This stop ends the elbow's travel on a welding robot: it stands on the arm and runs sideways into a polyurethane buffer on the link arm. The arm, an aluminium casting, gives it a flat spot 37 mm across with an M16 thread 22 mm deep; the buffer is 20 mm in diameter, and its centre line passes 56 mm above that flat. At the drive's peak torque of 412 N m the stop takes 4.3 kN across its axis, and it must be replaceable with an ordinary spanner.

The load is a side blow on a cantilever, so the pin thickens toward its root. It is 20 mm across from 42 to 68 mm height, which covers the whole buffer face, then widens to 31 mm at 12 mm height. Bending is 4,300 × 14 / 785 = 77 MPa at the top of the taper and 65 MPa at its foot. A plain 20 mm pin would see 241 MPa there.

A 36 mm collar fills the flat spot and takes the tipping moment on the aluminium, with the M16 thread drawing it down. An undercut behind the collar lets it seat fully. Two flats, 32 mm across, fit the spanner.

Every feature but the flats is round, so it is turned from bar. 42CrMo4 leaves reserve for the tightened thread as well as the blow.

The part in FreeCAD (millimetres):

```python
"""Elbow stop. Struck sideways, so it widens toward its root."""

import FreeCAD as App
import Part
from FreeCAD import Vector

STOP_LENGTH = 68
ELBOW_COLLAR = 36


def turned(profile):
    """Revolves a profile of (diameter, z) corners; a third number chamfers that corner."""
    corners, points = [Vector(p[0] / 2, 0, p[1]) for p in profile], []
    for k, p in enumerate(profile):
        here, others = corners[k], (corners[k - 1], corners[(k + 1) % len(corners)])
        if len(p) > 2:
            points += [here + (o - here).normalize() * p[2] for o in others]
        else:
            points.append(here)
    face = Part.Face(Part.makePolygon(points + [points[0]]))
    return face.revolve(Vector(0, 0, 0), Vector(0, 0, 1), 360)


def spanner_flats(shape, across, z0, z1):
    block = Part.makeBox(across / 2, 2 * across, z1 - z0, Vector(across / 2, -across, z0))
    opposite = block.rotated(Vector(0, 0, 0), Vector(0, 0, 1), 180)
    return shape.cut(block).cut(opposite)


ELBOW_FLATS = (32, 2, 12)

pin = turned([(0, -22), (16, -22, 1.4), (16, -4), (13, -4), (13, 0), (ELBOW_COLLAR, 0, 0.5), (ELBOW_COLLAR, 10), (31, 12), (20, 42), (20, STOP_LENGTH, 1), (0, STOP_LENGTH)])
pin = spanner_flats(pin, *ELBOW_FLATS)

result = pin.removeSplitter()
Part.show(result)
```
